This housing traps the ball on which a practice head turns. Heights are from the floor of the base below it.

The base has an M32 x 1 male thread from 6.3 to 1.8 mm below the floor, then a 30.6 mm pilot. The 25 mm ball's centre is 27.2 mm up. Its 9 mm neck, with 2 mm rounds at both ends, leads to a 20 mm peg whose shoulder is 24 mm from that centre, and the peg is fitted from below. It must tilt 25 degrees all round, and 80 to the side away from the locking screw.

That M6 screw lies 5.2 mm up and runs in a square nut, 10 x 10 x 5.2 mm. It pushes a wedge whose back is 6.5 mm from the axis, with 1.7 kN. The wedge lifts a sliding seat, which must not turn, and jams the ball upward with 1.1 kN. 50,000 a year, in plain sight.

The ball is pressed up, so the housing ends in an inward lip with a spherical underside. Its 21 mm opening lets the 20 mm peg through from below and holds the 25 mm ball. The neck meets the lip at 32 degrees. On the side away from the screw, a 10.6 mm slot lets the neck lie right over. The outside is under 18.2 mm in radius there, so the peg's shoulder passes at 24.

The nut bears on a flat 13.3 mm from the axis, with 4.7 mm of metal behind it. The same flat keys the seat against turning.

With forces over 1 kN and this shape, I choose a die casting in A380. The bore is cored from below with 1.7 degrees of draft, and a side core makes the screw's hole. The flat has only 0.6 degrees, to keep the nut square. That is little for aluminium, so the core must be polished lengthwise there, and the first castings checked for drag marks. The mouth is then bored and threaded in one chucking, with a run-out before the shoulder that meets the base. It is painted black. The sharp edges at slot and hole need a load test.

CAD program (OpenSCAD, mm):

```openscad
// Ball housing. The base's floor lies at z = 8.8, and the locking screw toward +x.

$fn = 96;

DRAFT = 0.6;
LEAN = tan(DRAFT);
M6_D = 6;
STUD_PLAY = 0.6;
HOUSING_LOW = 2.5;
HOUSING_TOP = 45.5;
HOUSING_R = 18.2;
HOUSING_TOP_R = 17.2;
BEAD_R = 19.1;
BEAD_H = 3;
WING_Z = 14;
BALL_D = 25;
BALL_Z = 36;
BORE_R = 14.5;
BORE_DRAFT = 1.7;
NUT_FLAT = 13.3;
CEILING = 40.5;
LIP_D = 21;
NOTCH_W = 10.6;
NOTCH_LOW = 31.2;
THREAD_D = 32;
THREAD_PITCH = 1;
FLOOR = 8.8;
THREAD_CORE = THREAD_D - THREAD_PITCH;
THREAD_END = FLOOR - 1.5 * THREAD_PITCH;
FILLET_R = 1.2;
eps = 0.01;

// The ball housing's bore above the floor
function bore_r(z) = BORE_R - (z - FLOOR) * tan(BORE_DRAFT);

// The flat in that bore, on which the nut bears and which keys the sliding seat
function flat_x(z) = NUT_FLAT - (z - WING_Z) * LEAN;

// Arc of radius r that rounds the corner p between its neighbours a and b
function fillet(a, p, b, r, steps = 16) =
    let (
        u = (a - p) / norm(a - p),
        v = (b - p) / norm(b - p),
        half = acos(u * v) / 2,
        centre = p + (u + v) / norm(u + v) * r / sin(half),
        from = p + u * r / tan(half) - centre,
        to = p + v * r / tan(half) - centre,
        sweep = 180 - 2 * half
    )
    [for (i = [0 : steps])
        centre + (from * sin(sweep * (1 - i / steps)) + to * sin(sweep * i / steps)) / sin(sweep)];

// Lets the peg tip right over, away from the locking screw
module housing_notch() {
    half = NOTCH_W / 2;
    centre = NOTCH_LOW + NOTCH_W / 2;
    translate([-BEAD_R, 0, 0])
        rotate([90, 0, 90])
            linear_extrude(BEAD_R) {
                translate([0, centre]) circle(r = half);
                polygon([
                    [-half, centre],
                    [half, centre],
                    [half + 0.5, HOUSING_TOP],
                    [half + 0.5, HOUSING_TOP + eps],
                    [-half - 0.5, HOUSING_TOP + eps],
                    [-half - 0.5, HOUSING_TOP]
                ]);
            }
}

// Screws onto the base, down to the shoulder at the floor; the thread is cut in the cast mouth
ball = BALL_D / 2;
core = THREAD_CORE / 2;
lip_angle = acos(LIP_D / 2 / ball);
under_angle = asin((CEILING - BALL_Z) / ball);
seat_steps = 16;
seat = [for (i = [0 : seat_steps])
    let (a = lip_angle + (under_angle - lip_angle) * i / seat_steps)
    [ball * cos(a), BALL_Z + ball * sin(a)]];
under = seat[seat_steps];
corner = [bore_r(CEILING), CEILING];
shoulder = [HOUSING_TOP_R, HOUSING_TOP];
mouth = [
    [BORE_R, FLOOR],
    [core, FLOOR],
    [core, THREAD_END],
    [THREAD_D / 2, THREAD_END],
    [THREAD_D / 2, HOUSING_LOW]
];
bead = [
    [BEAD_R, HOUSING_LOW],
    [BEAD_R - 0.1, HOUSING_LOW + BEAD_H / 2],
    [HOUSING_R, HOUSING_LOW + BEAD_H]
];
rim = [LIP_D / 2 + 1.5, HOUSING_TOP];

module housing() {
    rotate_extrude()
        polygon(concat(
            fillet(under, corner, mouth[0], FILLET_R),
            mouth,
            bead,
            fillet(bead[2], shoulder, rim, FILLET_R),
            [rim],
            seat
        ));
}

module flat() {
    rotate([90, 0, 0])
        linear_extrude(2 * M6_D, center = true)
            polygon([
                [flat_x(FLOOR), FLOOR],
                [BORE_R, FLOOR],
                [BORE_R, CEILING],
                [flat_x(CEILING), CEILING]
            ]);
}

module stud_hole() {
    translate([0, 0, WING_Z])
        rotate([0, 90, 0])
            cylinder(d = M6_D + STUD_PLAY, h = BEAD_R);
}

difference() {
    union() {
        housing();
        flat();
    }
    housing_notch();
    stud_hole();
}
```
